Valves and fittings screw into a spray tank, whose own wall is too thin to hold a thread. One insert has to suit all five ports, so 750 are made a year.

From the wall's outer face:
- Tank wall: polyethylene, 6 mm, with a 36 mm hole.
- Fittings: G3/4 external thread, reaching 16 mm in from their shoulder.
- At the tightest port the flat wall ends 24 mm from the hole's axis.
- One port is the drain at the lowest point: no lip may hold liquid back inside.
- Load: a knock of 50 N on a valve and strainer, 190 mm out, or about 10 Nm.
- It stays in contact with farm chemicals, and must never leak.

The insert has to become one with the tank, so it is HDPE like the wall, turned from rod, tapped G3/4 and spin-welded. A round shape is what spin-welding needs.

A 36 mm spigot fills the hole. It is 5 mm long, 1 mm less than the wall is thick: in welding the ring melts and the boss sinks by up to about 1 mm, so a 6 mm spigot would end that far proud inside and leave a lip round the drain. This one ends flush or just short of the inner face. Outside, the boss is 46 mm across. That stays 1 mm inside the flat at the tightest port and leaves a weld ring 5 mm wide.

It stands 12 mm proud. With the spigot's 5 mm the thread is 17 mm long, so the fitting's 16 mm goes in fully before its shoulder seats.

The 10 Nm knock bends the weld ring with 10,000 / 5,970 = 1.7 MPa, little for HDPE. Around the thread the material is 4.8 mm thick in the wall and 9.8 mm outside it.

The model, in build123d:

```python
"""Tank boss. Spin-welded into the tank's wall, and never proud inside; G3/4."""

from build123d import *

G34 = (26.4, 1.814)
TANK_WALL = 6
BOSS_D, BOSS_OUT, BOSS_HOLE = 46, 12, 36
SPIGOT = TANK_WALL - 1  # the weld lets the boss sink by up to 1


def outline(points, plane=Plane.XY):
    """A face through points (u, v), or (u, v, radius) at a rounded corner."""
    turn = sum(a[0] * b[1] - b[0] * a[1] for a, b in zip(points, [*points[1:], points[0]]))
    with BuildSketch(plane) as face:
        Polygon(*[p[:2] for p in (points if turn > 0 else points[::-1])], align=None)
        for u, v, radius in (p for p in points if len(p) == 3):
            fillet(face.vertices().sort_by_distance((u, v, 0))[0], radius)
    return face.sketch


def spin(points, mode=Mode.ADD):
    """Revolves a profile of (radius, z) about the z axis."""
    revolve(outline(points, Plane.XZ), Axis.Z, mode=mode)


with BuildPart() as piece:
    spin([(G34[0] / 2, -SPIGOT), (BOSS_HOLE / 2 - 1, -SPIGOT), (BOSS_HOLE / 2, 1 - SPIGOT), (BOSS_HOLE / 2, 0), (BOSS_D / 2, 0), (BOSS_D / 2, BOSS_OUT - 2),
          (BOSS_D / 2 - 2, BOSS_OUT), (G34[0] / 2, BOSS_OUT)])

result = piece.part
```
